Inside a machine cabinet 354 mm wide, this piece closes the space between the top of an upright switchgear plate and the roof, so that dusty air from the motor's side stays off the switchgear. With the plate's rear face and top edge as datum, the roof's underside is 136 mm up and falls at 23.5° toward the door, push-button contacts reach 12 mm behind the face at 93 mm up, and each cabinet side has M5 nuts 6.5 mm in front at 34 mm up and 20 mm behind at 115 mm up. One 5 mm lamp lead must cross it, it carries no load beyond its own weight, and 300 are made a year.

An upright sheet would run into the push-button contacts, so the partition leans 18° toward the motor and clears them by about 16 mm. I fold it from 2 mm galvanised sheet, which needs no paint inside a cabinet.

At the foot, a 14 mm lip stands upright and laps 8 mm behind the switchgear plate. At the top, a 20 mm lip lies parallel to the roof, 3.5 mm below it, and squeezes a 5 mm foam strip. The two lips take up small errors in height without leaving a slit.

The sides turn forward as flanges 25 mm high, each with two 5.5 mm holes for the M5 screws. Overall width is 352 mm. The 1 mm left on each side lets the piece slide in, and takes a thin washer at each screw. A bead of sealant down each side then stops this slit, which would otherwise let the dust through. An 8 mm hole holds a grommet for the lamp's lead. The small bend reliefs at the corners are stopped with sealant.

The model, in build123d:

```python
"""Partition. It leans back from the switchgear plate to the roof; z = 0 is the face toward the door, and y runs up it.

The origin is the foot's bend, in line with the plate's rear face and 6 mm above its top edge.
"""

from math import cos, radians, sin, tan
from build123d import *

CAB_TOP = 989
CAB_HALF = 180
RIDGE_X = 287
ROOF_SLOPE = 23.5
FRAME_T = 3
ROOF_T = 2
CAB_IN = CAB_HALF - FRAME_T
BOARD_X = 450
BOARD_Z = (190, 780)
BOARD_T = 2
BOARD_FLANGE, BOARD_SCREW_X = 25, 15
PARTITION_SPACER = (5.3, 10, 1)
PARTITION_HALF = CAB_IN - PARTITION_SPACER[2]
BOARD_LAP = 8  # of the foot's lip behind the switchgear plate
PARTITION_KNEE, PARTITION_LEAN, PARTITION_LIP, PARTITION_GAP, PARTITION_SCREWS = 786, 18, 20, 3.5, (25, 110)
LEAD_HOLE = 8
LEAD_AT = (45, 100)
CLEAR = {3: 3.4, 4: 4.5, 5: 5.5, 6: 6.6, 8: 9, 10: 11, 12: 13.5}
DOWN = (Align.CENTER, Align.CENTER, Align.MAX)
CUT = Mode.SUBTRACT
X = Vector(1, 0, 0)
Z = Vector(0, 0, 1)


def polar(radius, angle):
    return radius * cos(radians(angle)), radius * sin(radians(angle))


def oblong(u0, u1, v0, v1):
    return [(u0, v0), (u1, v0), (u1, v1), (u0, v1)]


def inset(line, by):
    """An open line of points, moved to its left with mitred corners."""
    points = [Vector(p) for p in line]
    lefts = [Z.cross((b - a).normalized()) for a, b in zip(points, points[1:])]
    moved = [p + (m + n) * (by / (1 + m.dot(n))) for p, m, n in zip(points, [lefts[0], *lefts], [*lefts, lefts[-1]])]
    return [(p.X, p.Y) for p in moved]


def outline(points, radii=None):
    """A polygon; radii rounds its corners by their numbers."""
    with BuildSketch() as shape:
        Polygon(*points, align=None)
        for k, radius in (radii or {}).items():
            fillet(shape.vertices().sort_by_distance((*points[k], 0))[0], radius)
    return shape.sketch


def bent(line, t):
    """The section of a sheet that lies to the left of a line, bent at an inside radius of t."""
    points, radii = [Vector(p) for p in line], {}
    for k in range(1, len(line) - 1):
        left = (points[k] - points[k - 1]).cross(points[k + 1] - points[k]).Z > 0
        radii[k], radii[-1 - k] = (2 * t, t) if left else (t, 2 * t)
    return outline([*line, *reversed(inset(line, t))], radii)


def flange(a, b, toward, t, angle, flat, spread=(0, 0), shoulder=(0, 0)):
    """A bend of inside radius t and its leaf, from the edge a to b of a sheet's inner face; spread widens the leaf's tip, shoulder all of it."""
    a, b = Vector(a), Vector(b)
    root, length = Plane(a, b - a, toward), (b - a).length
    c, s = polar(1, angle)
    with BuildPart() as fold:
        with BuildSketch(Plane(a, root.x_dir, root.y_dir)):
            Rectangle(length, t, align=Align.MIN)
        revolve(axis=Axis(a + root.z_dir * t, root.x_dir), revolution_arc=angle)
        with BuildSketch(Plane(root.from_local_coords((0, t * s, t - t * c)), root.x_dir, root.z_dir * c - root.y_dir * s)):
            left, right = ([(0, 0), (step + wide * t / flat, t), (step + wide, flat)] for step, wide in zip(shoulder, spread))
            Polygon(*[(length + u, v) for u, v in right], *[(-u, v) for u, v in reversed(left)], align=None)
        extrude(amount=-t)
    return fold.part


def spot(point, way):
    """The place of a hole or fastener: way points out of the face."""
    return Plane(point, z_dir=way).location


def on_x(points, x, side):
    return [spot((x, y, z), X * side) for y, z in points]


def on_z(points, z=0, side=1):
    return [spot((x, y, z), Z * side) for x, y in points]


def drill(places, d, depth):
    with Locations(*places):
        Cylinder(d / 2, depth, align=DOWN, mode=CUT)


ROOF = Pos(RIDGE_X, 0, CAB_TOP) * Rot(0, ROOF_SLOPE, 0)
PARTITION = Pos(BOARD_X, 0, PARTITION_KNEE) * Rot(0, -PARTITION_LEAN, 0) * Plane.YZ.location
PARTITION_HOLES = [(v, BOARD_SCREW_X) for v in PARTITION_SCREWS]
PARTITION_TURN = 90 - PARTITION_LEAN - ROOF_SLOPE
PARTITION_RISE = (-(ROOF.inverse() * PARTITION).position.Z - ROOF_T - PARTITION_GAP) / sin(radians(PARTITION_TURN))

t, turn, rise = BOARD_T, PARTITION_TURN, PARTITION_RISE
(u, v), half, leg = polar(PARTITION_LIP, -turn), PARTITION_HALF - 2 * t, BOARD_FLANGE - t
line = [(rise + u, v), (rise, 0), (0, 0), polar(BOARD_Z[1] - BOARD_LAP - PARTITION_KNEE, PARTITION_LEAN)]
with BuildPart() as partition:
    with BuildSketch(Plane.YZ):
        add(bent(line, t))
    extrude(amount=PARTITION_HALF)
    with BuildSketch():  # the bend reliefs are stopped with sealant
        Polygon(*oblong(half, CAB_IN, t, rise - 2 * t), align=None)
    extrude(amount=-t, mode=CUT)
    add(flange((half, rise - 3 * t, 0), (half, 2 * t, 0), Z, t, 90, leg, (-leg / tan(radians(turn)), 0)))
    drill(on_x(PARTITION_HOLES, PARTITION_HALF, 1), CLEAR[5], t)
    mirror(about=Plane.YZ)
    drill(on_z([LEAD_AT]), LEAD_HOLE, t)

result = partition.part
```
